A robot's charging dock has a small tower that houses its mains supply and signal lamps, and this part is the tower's rear wall and roof; 1,000,000 are made a year and the dock may be 110 mm high. Datum is the tower's middle at floor level, x toward the wall. It stands on a base at z 13, round an oval rim 122.2 × 45.2 mm and 2.5 mm high; an infrared window closes the front, from about x −1.5 forward and up to z 95.6; a mains inlet's surround, 20.8 mm wide and centred on x 1, enters the end at −y up to z 26.4. Inside, the supply reaches z 74, and a circuit board with its top face at z 83.6 is clamped by 2.9 mm screws from below at (15, ±31.5); a 2 × 6 mm lamp shows at the roof's centre.

The wall encloses mains parts, so it is moulded in flame-rated ABS, 2 mm thick. The roof is at z 98, which leaves 12 mm above the board and 12 mm below the height limit.

Rear wall and window cannot be one material, because the lamps shine through the front. The body therefore keeps the roof and the half toward the wall, and is cut away ahead of about x −1.5 up to z 95.6. The joint runs down the narrow ends, away from the face that people see, and crosses that face only under the roof's edge, 2.4 mm below the top.

At the foot the inside measures 122.8 × 45.8 mm, so it slips over the base's rim with 0.3 mm a side. Walls lean 0.6° and everything inside draws downward.

Two bosses hang from the roof to the board's top face. The screws that hold the board pull the body down onto the base too, so no screw shows on the standing dock.

CAD program (build123d, mm):

```python
"""Dock body."""

from math import acos, atan2, cos, degrees, dist, radians, sin, tan
from build123d import *

SKIN = 2
DRAFT = 1
RIB_DRAFT = 0.6
SEAT_DRAFT, LAND = 2, 2.7  # a moulded seat is straight over its land only
LEAD_IN = 0.4
PLAY = 0.2
BIG = 2.9
SMALL = 2.2
TINY = 1.9
PILOT = {BIG: 2.3, SMALL: 1.7, TINY: 1.5}
BOSS = {BIG: 6, SMALL: 5}
BOARD_T = 1.6
DOCK_L = 126
DOCK_D = 49
DOCK_H = 98
DOCK_BASE_Z = 13
DOCK_PILLARS = [(15, 31.5), (15, -31.5)]
DOCK_BOARD_Z = 82
INLET_X = 1
INLET_Z = 16
INLET_W = 17
FAR = 400


def polar(r, angle, at=(0, 0)):
    return at[0] + r * cos(radians(angle)), at[1] + r * sin(radians(angle))


def plan(points, grow=0, r=0):
    """A polygon, grown all round, with its outer corners rounded."""
    if sum(a[0] * b[1] - a[1] * b[0] for a, b in zip(points, [*points[1:], points[0]])) < 0:
        points = points[::-1]
    corners, outer = [], []
    for a, b, c in zip([points[-1], *points], points, [*points[1:], points[0]]):
        u, v = (Vector(b) - Vector(a)).normalized(), (Vector(c) - Vector(b)).normalized()
        corners.append(Vector(b) + Vector(u.Y + v.Y, -u.X - v.X) * (grow / (1 + u.dot(v))))
        if u.cross(v).Z > 0:
            outer.append(corners[-1])
    with BuildSketch(mode=Mode.PRIVATE) as outline:
        Polygon(*[(p.X, p.Y) for p in corners], align=None)
        if r:
            fillet([v for v in outline.vertices() if any((Vector(v) - p).length < 1e-4 for p in outer)], r + grow)
    return outline.sketch


def oblong(x0, x1, y0, y1, grow=0, r=0):
    return plan([(x0, y0), (x1, y0), (x1, y1), (x0, y1)], grow, r)


def tile(w, h, at=(0, 0), r=0):
    return oblong(at[0] - w / 2, at[0] + w / 2, at[1] - h / 2, at[1] + h / 2, r=r)


def disc(r, at=(0, 0)):
    with BuildSketch(mode=Mode.PRIVATE) as outline:
        with Locations(at):
            Circle(r)
    return outline.sketch


def hull(circles, grow=0):
    """The outline of a band drawn tight round circles, each (centre, radius)."""
    circles = [(at, r + grow) for at, r in circles]
    reach = lambda c, a: c[0][0] * cos(radians(a)) + c[0][1] * sin(radians(a)) + c[1]
    touched = [max(circles, key=lambda c: reach(c, a)) for a in range(360)]
    ring = [c for c, before in zip(touched, [touched[-1], *touched]) if c != before]
    ways = [degrees(atan2(b[1] - a[1], b[0] - a[0]) - acos((ra - rb) / dist(a, b))) for (a, ra), (b, rb) in zip(ring, [*ring[1:], ring[0]])]
    with BuildSketch(mode=Mode.PRIVATE) as outline:
        with BuildLine():
            for k, (at, r) in enumerate(ring):
                after, start, end = ring[(k + 1) % len(ring)], ways[k - 1], ways[k]
                ThreePointArc(polar(r, start, at), polar(r, start + (end - start) % 360 / 2, at), polar(r, end, at))
                Line(polar(r, end, at), polar(after[1], end, after[0]))
        make_face()
    return outline.sketch


def slot(a, b, r):
    return hull([(a, r), (b, r)])


def prism(outline, z0, z1, lean=DRAFT):
    """A solid that has this outline at z0 and leans inward toward z1."""
    solid = Solid.extrude(Pos(0, 0, z0) * outline.face(), (0, 0, z1 - z0))
    if lean:
        walls = [f for f in solid.faces() if abs(f.normal_at().Z) < 0.5]
        solid = solid.draft(walls, Plane((0, 0, z0), z_dir=(0, 0, z1 - z0)), lean)
    return solid


def pad(outlines, z0, z1, lean=DRAFT, mode=Mode.ADD):
    add([prism(o, z0, z1, lean) for o in (outlines if isinstance(outlines, list) else [outlines])], mode=mode)


def pocket(outlines, z0, z1, lean=DRAFT):
    pad(outlines, z0, z1, lean, Mode.SUBTRACT)


def posts(points, d, z0, z1, lean=RIB_DRAFT, mode=Mode.ADD):
    """Round posts from z0, d across at their tip z1."""
    pad([disc(d / 2 + abs(z1 - z0) * tan(radians(lean)), p) for p in points], z0, z1, lean, mode)


def holes(points, d, z0, z1, lean=0):
    posts(points, d, z0, z1, lean, Mode.SUBTRACT)


def seats(points, d, z0, z1):
    """Holes with a lead-in at their mouth z0; deep ones are drafted down to a straight land."""
    way, drafted = 1 if z1 > z0 else -1, abs(z1 - z0) - LEAD_IN - LAND
    r, land = (d / 2 + drafted * tan(radians(SEAT_DRAFT if d > 7 else RIB_DRAFT)), [(d / 2, z1 - way * LAND)]) if drafted > 0.25 else (d / 2, [])
    add([Pos(p) * turned([(0, z0), (r + LEAD_IN, z0), (r, z0 + way * LEAD_IN), *land, (d / 2, z1), (0, z1)]) for p in points], mode=Mode.SUBTRACT)


def bosses(points, screw, root, tip, depth, cored_from=None):
    """Bosses for thread-forming screws; tall ones are cored from behind."""
    way = 1 if tip > root else -1
    posts(points, BOSS[screw], root, tip)
    seats(points, PILOT[screw], tip, tip - way * depth)
    if cored_from is not None:
        holes(points, screw + PLAY, cored_from, tip - way * depth, RIB_DRAFT)


def section(points):
    """An outline through points; a pair of points stands for an arc through the first to the second."""
    with BuildSketch(mode=Mode.PRIVATE) as outline:
        with BuildLine():
            here = points[0]
            for step in [*points[1:], points[0]]:
                if isinstance(step, list):
                    ThreePointArc(here, *step)
                    here = step[1]
                elif dist(here, step) > 1e-6:
                    Line(here, step)
                    here = step
        make_face()
    return outline.sketch


def turned(points, start=90, sweep=360):
    """A section of (radius, z) points, revolved about z."""
    return Solid.revolve(Rot(0, 0, start) * Plane.XZ.location * section(points).face(), sweep, Axis.Z)


def along_y(outline, y0, y1):
    """An outline in x and z, extruded along y."""
    return Plane.XZ.location * prism(outline, -y0, -y1, 0)


def tower(grow=0):
    run = (DOCK_L - DOCK_D) / 2
    return slot((0, -run), (0, run), DOCK_D / 2 + grow)


def tower_wall(inset, top):
    return prism(tower(0.4 - inset), DOCK_BASE_Z, top, RIB_DRAFT)


def inlet_arch(grow):
    r = INLET_W / 2 + grow
    return section([(INLET_X - r - 0.3, -1), (INLET_X + r + 0.3, -1), (INLET_X + r, INLET_Z), [(INLET_X, INLET_Z + r), (INLET_X - r, INLET_Z)]])


WINDOW_TOP = DOCK_H - 2.4


def window_zone(grow=0):
    return prism(oblong(-FAR, grow - 1, -FAR, FAR), 0, WINDOW_TOP + grow, RIB_DRAFT)


with BuildPart() as body:
    add(tower_wall(0, DOCK_H))
    chamfer(body.edges().group_by(Axis.Z)[-1], 0.6)
    add(tower_wall(SKIN, DOCK_H - SKIN), mode=Mode.SUBTRACT)
    add(window_zone(), mode=Mode.SUBTRACT)
    add(along_y(inlet_arch(SKIN), -DOCK_L, -DOCK_L / 2 + 8), mode=Mode.SUBTRACT)
    bosses(DOCK_PILLARS, BIG, DOCK_H - SKIN, DOCK_BOARD_Z + BOARD_T, 10)
    pocket(tile(2, 6), DOCK_H - SKIN, DOCK_H, 0)

result = body.part
```
